The copper in a servo motor's stator slots has to be kept off the iron. Each slot is 59 long. Measured from the motor's axis, it starts at radius 56, where it is 4.4 wide, and widens evenly to 8.3 at radius 78.6. It ends in a round bottom of radius 4.2, centred at radius 79. Between radius 55 and 56 there is a 2.6 mouth, through which the coils are drawn in, so that side stays open here; another piece closes it later.

The slot holds 66 enamelled wires that need most of its room. The winding sees 600 V pulses from an inverter, which make about 300 V between lines at 3000 rpm, and runs at 120 °C, then gets soaked in resin. Slot edges are punched and sharp. There are 180,000 slots a year.

A film takes the least room from the wires. I use PET, 0.25 thick, cut on a steel-rule die and folded hot over a blade of the slot's shape, so it keeps that shape while the coils are drawn in.

It lines both sides and the round bottom and stops at the slot's shoulder, at radius 56. The mouth stays free.

The length is 67, so 4 stands out of the iron at each end. There the wires bend over the punched edge, and those 4 mm are also the surface path from copper to iron.

At 120 °C the film has only some 10 K in hand. The resin fixes it in the slot afterwards.

The part in build123d (millimetres):

```python
"""Slot liner."""

from math import cos, radians, sin, tan
from build123d import *

SHEET_T, SHEETS = 0.5, 106
STACK = SHEET_T * SHEETS  # with its varnish; a sheet more or less brings each stack within 0.25 of it
END_SHEETS = 6
REGISTER_H = SHEET_T * END_SHEETS
IRON_LEN = STACK + 2 * REGISTER_H
BORE_D = 110
SLOTS = 36
TOOTH_W = 5.4
SLOT_SHOULDER = 56
SLOT_CENTRE = 79
SLOT_PITCH = 360 / SLOTS
LINER_T = 0.25
LINER_OUT = 4
LINER_LEN = IRON_LEN + 2 * LINER_OUT


def slope(angle):
    return tan(radians(angle))


def polar(radius, angle):
    return radius * cos(radians(angle)), radius * sin(radians(angle))


SLOT_R = SLOT_CENTRE * sin(radians(SLOT_PITCH / 2)) - TOOTH_W / 2  # the round bottom of a slot between parallel teeth


def slot_outline(start, inset=0):
    """A pear-shaped slot along x, from radius start outward."""
    r = SLOT_R - inset
    dx, y = polar(r, 90 + SLOT_PITCH / 2)
    x = SLOT_CENTRE + dx
    neck = y - (x - start) * slope(SLOT_PITCH / 2)
    with BuildSketch() as sketch:
        with BuildLine():
            Polyline((x, y), (start, neck), (start, -neck), (x, -y))
            ThreePointArc((x, -y), (SLOT_CENTRE + r, 0), (x, y))
        make_face()
    return sketch.sketch


with BuildPart() as liner:
    with BuildSketch():
        add(slot_outline(SLOT_SHOULDER))
        add(slot_outline(BORE_D / 2, LINER_T), mode=Mode.SUBTRACT)
    extrude(amount=LINER_LEN)

result = liner.part
```
